Each of the drone's motors is screwed down through a 3 mm printed nylon floor, and the screw heads alone would sink into it. Design what goes between heads and floor.

From the motor's axis, the four M3 screws are at 8 mm on one axis (x) and 9.5 mm on the other (y), on both sides. They come from below, have button heads 5.7 mm across, and are tightened to about 850 N each. The floor has a 9 mm hole on the axis for the shaft, which must stay open.

Under the floor there is room for 23 mm along x, 35 mm along y, and 7 mm in depth including the heads. The motor pulls up with 17 N at most and vibrates all the time. Make 12 a year, as light as is sensible.

A button head bears on only 16 mm² round its 3.4 mm hole, so 850 N would press the nylon with about 52 MPa. That is more than PA12 stands. One common plate under all four heads solves it.

I make it 22 × 28 mm, which leaves 0.5 mm to the room's limit at each side along x. Less its holes it covers about 500 mm², so the four screws together press with 4 × 850 / 500 = 7 MPa on average. So thin a plate presses harder near the heads: if the grip spreads at 45° through its 1.5 mm, it reaches about 42 mm² round an x hole, which makes 850 / 42 = 20 MPa. PA12 doesn't yield at that, as it takes about 45 MPa, but it creeps under a lasting grip, the more so beside a warm motor. The screws lose part of their 850 N in time, so they go in with thread locker, which keeps them from shaking loose. Even a tenth of the grip, 4 × 85 = 340 N, is 20 times the motor's pull.

It has to be metal, or the heads would sink into the plate instead. 6061 aluminium, 1.5 mm thick, is light, and with the heads it takes 3.2 of the 7 mm. It is routed from sheet with 4 mm corners and tumbled to take off the burrs. The tightest places are 1.3 mm outside the x holes and 1.8 mm between them and the 9 mm shaft hole.

CAD program (build123d, mm):

```python
"""Motor plate."""

from build123d import *

MOTOR_HOLES = [(8, 0), (0, 9.5), (-8, 0), (0, -9.5)]  # M3 motor foot, 16 and 19 apart
M3_FREE = 3.4
SHAFT_ROOM = 9
MOTOR_PLATE = (22, 28, 1.5)  # under the floor; it spreads the motor screws' grip to a mean of 7 MPa on the nylon


def holes(points, d):
    with Locations(*points):
        Circle(d / 2, mode=Mode.SUBTRACT)


with BuildPart() as plate:
    with BuildSketch():
        RectangleRounded(*MOTOR_PLATE[:2], 4)
        holes(MOTOR_HOLES, M3_FREE)
        holes([(0, 0)], SHAFT_ROOM)
    extrude(amount=MOTOR_PLATE[2])

result = plate.part
```
